A fitter tightens a drive belt by pulling the motor down, then locks it with the motor's own screws. This part takes the pull and those screws. Datum: the motor's shaft axis, and the flat outer face of the motor mount that the part slides on, mm.
- Four M4 motor screws come through the mount at ±24.75 across and up; they end in this part.
- The motor's shaft passes through it.
- The belt pulley, 42 across, starts 7 in front of the face.
- The fitter hooks on a spring balance and pulls straight down, at most 260 N.
- It moves with the motor, 2 down and 5 up.
- Room, with the motor at the datum: 34 above the shaft, 50 below it, 80 wide; in front of the face 6 deep behind the pulley, 34 deep below it.
- Indoor, dry. 1,000 a year.

Four threads and a handle in one flat piece: that suits 4 mm sheet, laser-cut, bent once and then tapped. An M4 thread gets 4 / 0.7 = 5.7 turns in it, so no loose nuts are needed. In stainless steel 304 the cut edges and threads need no coating.

The plate is a U, 60 wide and 66 high. The shaft stands free in its 43 mm gap. The web below the gap is 15 high, enough to lie across the die while the tab is bent.

The tab is 20 wide and turns forward under the pulley, with a 4 mm hole for the hook. The pull acts 18 mm from the plate's middle: 260 × 18 / 53 mm³ = 88 MPa at the tab's root, under half of what 304 yields at. Two relief slots beside the tab keep the bend from tearing into the web. They also leave the plate's weakest spot: between each slot and the rounded gap the web is only 7 high, and half the pull twists it there. 130 × 18 / (0.24 × 7 × 4²) = 87 MPa of shear, about three quarters of the 118 at which 304 yields in shear. It holds, but with little to spare for a pull above 260 N.

The model, in CadQuery:

```python
"""Tension plate. The motor's shaft axis is at x = 0, z = -45, and the mount's face at y = 0; the plate lies in front of it, toward -y."""

import cadquery as cq

MOTOR_Z = -45
MOTOR_SQUARE = 49.5
TENSION_T, TENSION_R, TENSION_X, TENSION_TOP, TENSION_BOTTOM, TENSION_GAP, TENSION_GAP_Z = 4, 4, 30, -14, -80, 43, -65  # a web wide enough to lie across the die
TAB_W, TAB_L, TAB_HOLE_D, TAB_HOLE_AT, TAB_RELIEF = 20, 26, 4, 20, 4
TAB_ROOT_Z = TENSION_BOTTOM + TENSION_T + TENSION_R
SHEET_CORNER = 2
MOTOR_SCREWS = [(s * MOTOR_SQUARE / 2, MOTOR_Z + v * MOTOR_SQUARE / 2) for v in (1, -1) for s in (-1, 1)]


def both_sides(half):
    """A closed outline from its right half, which runs from the bottom to the top."""
    return half + [(-p[0], *p[1:]) for p in reversed(half)]


def outline(corners):
    """A face inside corners (x, y) or (x, y, radius)."""
    points = [c[:2] for c in corners]
    face = cq.Sketch().polygon(points + points[:1])
    for x, y, radius in [c for c in corners if len(c) > 2]:
        face = face.reset().vertices(cq.selectors.NearestToPointSelector((x, y, 0))).fillet(radius)
    return face.reset()


def tension_outline():
    """The tension plate's face, down to the root of its tab."""
    tab, gap, relief_z = TAB_W / 2, TENSION_GAP / 2, TAB_ROOT_Z + TAB_RELIEF / 2
    return both_sides([(tab, TAB_ROOT_Z), (tab, relief_z, 1), (tab + TAB_RELIEF, relief_z, 1), (tab + TAB_RELIEF, TENSION_BOTTOM, 1), (TENSION_X, TENSION_BOTTOM, SHEET_CORNER),
                       (TENSION_X, TENSION_TOP, SHEET_CORNER), (gap, TENSION_TOP, SHEET_CORNER), (gap, TENSION_GAP_Z, gap - 0.5)])


def angle_section(bottom, top, length, radius, thickness):
    """The section (y, z) of a strip with one right-angled bend, from top down to bottom and then to the front."""
    return outline([(0, bottom, radius + thickness), (0, top), (-thickness, top),
                    (-thickness, bottom + thickness, radius), (-length, bottom + thickness), (-length, bottom)])


plate = cq.Workplane("XZ").placeSketch(outline(tension_outline())).extrude(TENSION_T)

# the tab by which the belt is pulled tight
tab = (
    cq.Workplane("YZ")
    .placeSketch(angle_section(TENSION_BOTTOM, TAB_ROOT_Z + 1, TAB_L, TENSION_R, TENSION_T))
    .extrude(TAB_W / 2, both=True)
)
plate = plate.union(tab).edges("|Z").edges("<Y").fillet(SHEET_CORNER)

tab_hole = cq.Workplane("XY", origin=(0, -TAB_HOLE_AT, TENSION_BOTTOM)).circle(TAB_HOLE_D / 2).extrude(TENSION_T)
motor_holes = cq.Workplane("XZ").pushPoints(MOTOR_SCREWS).circle(4 / 2).extrude(TENSION_T)

result = plate.cut(tab_hole).cut(motor_holes)
```
